An incubator, made 2,000 times a year, needs a front frame with side walls (mm: x from the middle, y back from the front, z from the bench). They join a 628 wide base, top at z 26.5, running forward, and a roof at z 825; a 561 wide chamber enters from behind, and a panel closes y 560. The front clears the chamber's 458 x 570 mouth, centred at z 462, seats its gasket 3 to 6 outside, and carries, at (x, z), the glass door's brackets (232, 148.5 and 777.5), keeper (-263, 462) and rest (-193, 149.5), a trough (-245 and 225, 75), a grommet (108, 45), the 8 kg outer door's lower hinge from x 264 to 313 with a post behind, and its magnets at x ±298, z 110 and 801; the right side takes a 27.1 x 47.1 inlet at y 510, z 75.

Gasket, brackets, keeper and hinge must line up, so they share one flat front, bent from one sheet with both sides. It is 1 mm DC01, laser-cut, bent and powder-coated, which needs no dedicated tools. The outer door's magnets also need a steel they can hold.

The opening is 464 x 576 mm. That leaves 3 mm round the warm chamber, so the two don't touch, and 83 mm of frame on each side for the seal and fittings. The sides reach down to z 12, over the base's edge, while the front stops at z 26.5 to let the base run forward.

At the back, 20 mm flanges take the panel's screws. They stand 590 mm apart, so the chamber passes with 14.5 mm on each side. Sheet of 1 mm holds less than two turns of an M4 thread, so the ten screw points on the front are 5.4 mm holes for clinch nuts.

The model, in build123d:

```python
"""Case. Front frame and both sides; the sides reach down over the base."""

from build123d import *

WIDTH, DEPTH, HEIGHT = 630, 560, 825
SHEET = 1
SKIRT, DECK = 12, 26.5  # lower edge of the case, top of the base
RETURN = 20  # rear flanges
TROUGH_TOP = 82
TROUGH_SCREWS = [(x, TROUGH_TOP - 7) for x in (-245, 225)]
REAR_SCREWS = [(x, z) for x in (-304, 304) for z in (60, 300, 540, 780)]
CLINCH_HOLE = {3: 4.2, 4: 5.4}
PILOT = {2.9: 2.3, 3.5: 2.7, 4.2: 3.2}
ROOM_W = 456
ROOM_H = 568
ROOM_R = 30
ROOM_Z = 462
SEAL_GAP = 4
GLASS_H = 600
SHOE_WALL = 3.5
BRACKET_W = 20
BRACKET_X = 232
BRACKET_POCKETS = (-23.5, -8, 7.5)
BRACKET_Z = [ROOM_Z + s * (GLASS_H / 2 + SHOE_WALL + BRACKET_W / 2 + play) for s, play in ((-1, 0), (1, 2))]
REST_W = 23
REST_X = -193
REST_POCKETS = (-10.7, 10.7)
REST_Z = ROOM_Z - GLASS_H / 2 - REST_W / 2 - 1  # the pane clears it until it is leant on
KEEPER_X = -263
KEEPER_SCREWS = (-31, 31)
BLOCK_SCREWS = [(BRACKET_X + x, z) for z in BRACKET_Z for x in BRACKET_POCKETS[::2]] + [(REST_X + x, REST_Z) for x in REST_POCKETS]
FRAME_NUTS = BLOCK_SCREWS + [(KEEPER_X, ROOM_Z + z) for z in KEEPER_SCREWS] + TROUGH_SCREWS
INLET_AT, INLET_SCREWS = (DEPTH - 50, 75), (-20, 20)
GROMMET_AT = (108, 45)
LOW = (Align.CENTER, Align.CENTER, Align.MIN)
CUT = Mode.SUBTRACT


def bent(t, r, *corners):
    """Section of bent sheet: one face runs through the corners, the metal lies to its left; r inside the bends."""
    face = [Vector(c) for c in corners]
    left = [(b - a).normalized().rotate(Axis.Z, 90) for a, b in zip(face, face[1:])]
    back = [p + (m + n) * t / (1 + m.dot(n)) for p, m, n in zip(face, [left[0], *left], [*left, left[-1]])]
    with BuildSketch() as section:
        Polygon(*face, *reversed(back), align=None)
        for k, radius in enumerate(r if isinstance(r, tuple) else [r] * (len(face) - 2), 1):
            inside, outside = (back[k], face[k]) if left[k - 1].cross(left[k]).Z > 0 else (face[k], back[k])
            fillet(section.vertices().sort_by_distance(inside)[0], radius)
            fillet(section.vertices().sort_by_distance(outside)[0], radius + t)
    return section.sketch


def holes(points, d):
    with BuildSketch() as pattern:
        with Locations(*points):
            Circle(d / 2)
    return pattern.sketch


a = WIDTH / 2
with BuildPart() as case:
    with BuildSketch(Plane.XY.offset(SKIRT)):
        add(bent(SHEET, SHEET, (RETURN - a, DEPTH), (-a, DEPTH), (-a, 0), (a, 0), (a, DEPTH), (a - RETURN, DEPTH)))
    extrude(amount=HEIGHT - SKIRT)
    Box(WIDTH, 7, DECK, align=LOW, mode=CUT)
    with BuildSketch(Plane.XZ):
        with Locations((0, ROOM_Z)):
            RectangleRounded(ROOM_W + 2 * SEAL_GAP, ROOM_H + 2 * SEAL_GAP, ROOM_R + SEAL_GAP)
        add(holes(FRAME_NUTS, CLINCH_HOLE[4]))
        add(holes([GROMMET_AT], 12))
    extrude(amount=-SHEET, mode=CUT)
    with BuildSketch(Plane.XZ.offset(-DEPTH)):
        add(holes(REAR_SCREWS, PILOT[4.2]))
    extrude(amount=SHEET, mode=CUT)
    with BuildSketch(Plane.YZ.offset(a)):  # IEC 60320 C14 inlet with switch
        with Locations(INLET_AT):
            RectangleRounded(27.5, 47.5, 1.5)
        add(holes([(INLET_AT[0] + y, INLET_AT[1]) for y in INLET_SCREWS], 3.4))
    extrude(amount=-SHEET, mode=CUT)

result = case.part
```
